A bracket is needed at the top of a wafer robot's ball screw. It steadies the screw's end and carries the brake that keeps the lift from dropping. Positions are from the screw's axis, x right and y back; heights are from the top bearing's lower face.
- Bearing, already on the screw: 22 mm outside, 7 high. The bracket is lowered over it. The steel screw is held 260 mm further down in an aluminium frame, at 15 to 35 °C, so the bearing must slide lengthwise.
- Brake: 46 mm across, 0.5 N m, seated at height 12, with three M3 screws on a 40 mm circle.
- Frame: a side face at x -20, from y 50 to 66, with M4 threads at y 56, heights -3 and 7.
- Passing carriage: reaches x -20 from y 26 to 34, and x -22 from there to y 46.
- The nut rises to height -13.
- A cover is 29 mm from the axis.
- 300 a year.

Brake and bearing must share one axis, square to the brake's face. I mill the bracket from 6061-T6 and cut the bore, the brake's face and the side that meets the frame in one set-up.

The 22 mm bore goes right through, with a lead-in below, so the bracket slides down over the bearing. It has no shoulder, because screw and frame grow differently: 260 mm x 11e-6 x 20 K = 0.06 mm. A bearing held lengthwise would take that as thrust.

The body is 20 mm high and ends 5 mm above the nut's highest point. Its 24 mm radius backs the whole brake and leaves 5 mm to the cover.

The brake's torque is only 0.5 N m, which the foot takes as a couple. Over the 6 mm from the screws to the foot's edge it pulls with 0.5 / 0.006 = 83 N, against some 2 kN of clamping force in each screw, and it bends the foot with 500 / (20 x 5² / 6) = 6 MPa. So a foot 5 mm thick with two M4 screws is ample. The carriage decides the shape beside it: that flank is cut back to x -18, which leaves 2 mm as the plate goes by. Corners of 4.2 mm radius suit the cutter.

The model, in OpenSCAD:

```openscad
// Brake bracket. Carries the brake; its through bore slides down over the screw's floating bearing. Drawn about the screw's axis, with z = 0 at the bracket's underside, 8 mm below the bearing's lower face.

$fn = 96;
eps = 0.01;

PITCH_M3 = 0.5;
CLEAR_M4 = 4.5;
EDGE = 0.3;         // lead-in of the bore
DRILL_POINT = 0.3;  // length of a 118 degree point, in drill diameters
SPINE_W = 96;
SPINE_Y = 68;
PLATE_W = 96;
SCREW_AT = [68, 18];
BRACKET_Z = 308;
BRACKET_TOP = 328;
BRACKET_FOOT = 5;
BRACKET_GAP = 2;    // to the edge of the carriage plate, which passes it
BRACKET_SCREWS = [[SPINE_Y + 6, BRACKET_Z + 5], [SPINE_Y + 6, BRACKET_TOP - 5]];
BRAKE_D = 46;
BRAKE_SCREWS = [for (k = [0:2]) polar(20, 120 * k)];
SCREW_BEARING_D = 22;

height = BRACKET_TOP - BRACKET_Z;
side = SPINE_W / 2 - SCREW_AT[0];
face = SPINE_Y - SCREW_AT[1];
r = BRAKE_D / 2 + 1;
knee = [side + 15, face - 2];
ankle = [side + BRACKET_FOOT, face - 2];
flank_x = PLATE_W / 2 + BRACKET_GAP - SCREW_AT[0];
inner_r = 4.2;

function polar(r, angle) = [r * cos(angle), r * sin(angle)];

// Direction in which a line from the point touches the circle of radius r about the origin, on its clockwise side.
function tangent_angle(point, r) = atan2(point[1], point[0]) - acos(r / norm(point));

function arc(r, from, to, steps) = [for (i = [0:steps]) polar(r, from + (to - from) * i / steps)];

module drill(d, depth) {
    translate([0, 0, -depth])
        cylinder(d = d, h = depth + eps);
}

// A drilled hole that ends in the drill's point.
module blind(d, depth) {
    rotate_extrude()
        polygon([[0, eps], [d / 2, eps], [d / 2, -depth], [0, -depth - DRILL_POINT * d]]);
}

// A blind thread, with its core hole three pitches deeper.
module tap(m, pitch, depth) {
    drill(m, depth);
    blind(m - pitch, depth + 3 * pitch);
}

// An H7 seat for a pilot or a bearing, with a lead-in.
module bore_seat(d, depth) {
    rotate_extrude($fn = 192)
        polygon([
            [0, eps], [d / 2 + EDGE, eps], [d / 2 + EDGE, 0],
            [d / 2, -EDGE], [d / 2, -depth], [0, -depth]
        ]);
}

module outline() {
    // rounds the inner corners at the ankle and at both ends of the flank
    offset(r = -inner_r)
        offset(delta = inner_r)
            polygon(concat(
                [
                    knee, ankle,
                    [ankle[0], face + 12], [side, face + 12], [side, face - 4],
                    [flank_x, face - 10]
                ],
                // from the flank round the brake to the line up to the knee
                arc(r, acos(flank_x / r), 360 + tangent_angle(knee, r), 144)
            ));
}

module bracket() {
    difference() {
        linear_extrude(height)
            outline();

        rotate([0, 180, 0])
            bore_seat(SCREW_BEARING_D, height + eps);

        for (p = BRAKE_SCREWS)
            translate([p[0], p[1], height])
                tap(3, PITCH_M3, 9);

        for (p = BRACKET_SCREWS)
            translate([side + BRACKET_FOOT, p[0] - SCREW_AT[1], p[1] - BRACKET_Z])
                rotate([0, 90, 0])
                    drill(CLEAR_M4, BRACKET_FOOT + eps);
    }
}

bracket();
```
